Infrared emitters inside a small plastic housing look out to the left, to the right and to the rear. Each shines through a round hole of 4.0 mm in a wall about 1.2 mm thick, and this part closes the hole, lets the infrared through and hides what is behind. It is put in from outside. Nothing loads it but a fingertip, and it lives outdoors on top of a quadcopter. Three are used in each aircraft, so 300,000 are needed a year.

Three equal holes take one part, a plain plug of black polycarbonate that passes infrared. Being round, it fits in any position.

It is 3.9 mm across, which leaves 0.05 mm all round for a thin film of adhesive, and 1.8 mm long. Of this, 1.0 mm sits in the hole, so the plug does not reach past the wall toward the emitter. The other 0.8 mm stands outside as a dome with its edge rounded to 0.75 mm, which gives a fingertip nothing to catch. A 0.3 mm chamfer at the inner end guides it into the hole. Neither the plug nor the hole has a shoulder to stop it, so it is pushed in with a tool that has a pocket 0.8 mm deep and comes to rest on the wall around the hole.

The mould parts across the length that is hidden in the wall, and the gate is on the inner end, so neither the parting line nor the gate shows. On the plug's side the gate's stub would jam in the hole, which leaves it only 0.05 mm.

The part in CadQuery (millimetres):

```python
"""Pod eye."""

import cadquery as cq

SNUG = 0.1  # between mouldings that stay
LEAD_IN = 0.3
POD_EYE_D = 4

result = (
    cq.Workplane("XY", origin=(0, 0, -1))
    .circle((POD_EYE_D - SNUG) / 2)
    .extrude(1.8)
    .faces(">Z")
    .edges()
    .fillet(0.75)
    .faces("<Z")
    .edges()
    .chamfer(LEAD_IN)
)
```
